Ten arc magnets are bonded round a motor's rotor core, and each end of the ring needs a guard that holds them if a bond lets go. Measured from the core's end face, the magnets begin 1 mm in and are 43 mm over all. At 3000 rpm each pulls outward with 25 N, shared by the two ends. The stator's bore round them is 45 mm. A 22.04 mm shaft passes through the middle, and at one end its 25 mm shoulder clamps the guard against the core. Ten 4.4 mm holes in the core, at radius 14.7 mm, must stay open for balancing putty. Production needs 40,000 a year.

Magnetic steel would lead the flux from pole to pole past the stator, so the cup is 304 stainless, drawn from 0.4 mm sheet in one stroke, then trimmed and pierced.

Inside it is 43.2 mm, 0.1 mm a side for adhesive. Outside it is 44 mm and runs 0.5 mm clear of the stator. It is 9 mm long and covers 7.6 mm of each magnet. The inner corner's 1 mm radius fits in the space where the magnets stand back from the core's end, so the floor lies flat on the core.

If every bond failed, ten magnets would put 125 N on each cup. That is 125 / 2π = 20 N round the wall, over 0.4 x 8.6 mm, or 6 MPa, which thin stainless carries easily.

The 22.4 mm centre hole clears the shaft and leaves a rim for the shoulder to clamp. Ten 4.4 mm holes match the core's.

CAD program (build123d, mm):

```python
"""Magnet cup. The floor's outside lies on z = 0, the core's end face at z = 0.4, and the cup opens toward +z."""

import math
from build123d import *

POLES = 10
CORE_HOLE, CORE_HOLE_R = 4.4, 14.7  # open through both cups, they take the putty that balances the rotor in two planes
ROTOR_D = 43
CUP_T, CUP_L, CUP_R, CUP_HOLE, CUP_PLAY = 0.4, 9, 1, 22.4, 0.2
UP = (Align.CENTER, Align.CENTER, Align.MIN)


def polar(r, degrees):
    return r * math.cos(math.radians(degrees)), r * math.sin(math.radians(degrees))


CORE_HOLES = [polar(CORE_HOLE_R, k * 360 / POLES) for k in range(POLES)]
CUP_BORE = ROTOR_D + CUP_PLAY

with BuildPart() as part:
    Cylinder(CUP_BORE / 2 + CUP_T, CUP_L, align=UP)
    fillet(part.edges().sort_by(Axis.Z)[0], CUP_R + CUP_T)
    offset(amount=-CUP_T, openings=part.faces().sort_by(Axis.Z)[-1])
    Hole(CUP_HOLE / 2)
    with Locations(*CORE_HOLES):
        Hole(CORE_HOLE / 2)

result = part.part
```
